A bench sausage stuffer stands on a hollow base of 1.5 mm stainless 304 sheet, open underneath. Each corner needs something to hold a rubber foot. All sizes are from the foot's vertical axis.

- The skirt's two inner faces are at right angles to each other and lean in by 11.5° toward the top. They are 18.0 mm away level with the foot's top and 17.6 mm away 2 mm higher, and meet in an inside radius of 8.5 mm.
- The foot is 26 mm across. Its flat top presses against this part from below.
- An M5 x 12 screw comes up through 6 mm of rubber. Worn feet are changed from below, with nothing to hold on the far side.
- Load: up to 200 N upward, when the machine rocks onto one corner under a steadying hand.
- Water and salt get in, and the base is polished outside.
- 16,000 a year, four to a machine.

The foot's axis is close to two walls, so the plate fills the corner and is welded to both. I make it of 304 like the skirt, 2 mm thick, so that it welds cleanly and does not rust. At 16,000 a year a stamping tool pays.

The outline is a triangle with 55 mm legs and its tips cut to 10 mm. Its legs lie 17.6 mm from the axis: put in from below, it just touches the leaning walls at its upper face and stays 0.4 mm off them at its lower face, which the weld fills. Its corner is rounded 8.5 mm to follow the skirt. The slanting edge passes 21 mm from the axis, so the 13 mm radius of the foot is fully backed.

The 200 N acts 17.6 mm from the welded edges. Shared between two 55 mm edges, that is about 50 MPa.

The screw needs a fixed thread. Two millimetres of sheet give M5 only two and a half turns, so the tool draws a collar 1.6 mm high and 7 mm across. That makes 3.6 mm, or four and a half turns.

The part in CadQuery (millimetres):

```python
"""Foot plate."""

import cadquery as cq

BASE_T = 1.5
BASE_KNEE = 303
BASE_SKIRT = 306
BASE_CORNER = 10
FOOT_AT = 133
PLATE_T, PLATE_LEG, COLLAR_H = 2, 55, 1.6  # corner plates for the feet


def foot_plate_corners():
    edge = (BASE_SKIRT + BASE_KNEE) / 4 - BASE_T - FOOT_AT - 0.15
    tail = edge - PLATE_LEG
    return [(edge, edge), (tail, edge), (tail, edge - 10), (edge - 10, tail), (edge, tail)]


plate = (
    cq.Workplane("XY")
    .polyline(foot_plate_corners())
    .close()
    .extrude(PLATE_T)
    .edges("|Z and (not >XY)")
    .fillet(2)
    .edges("|Z and >XY")
    .fillet(BASE_CORNER - BASE_T)
)
collar = cq.Workplane("XY").circle((5 + PLATE_T) / 2).extrude(PLATE_T + COLLAR_H)  # drawn collar, M5

result = plate.union(collar).faces(">Z").workplane(origin=(0, 0, 0)).hole(5)
```
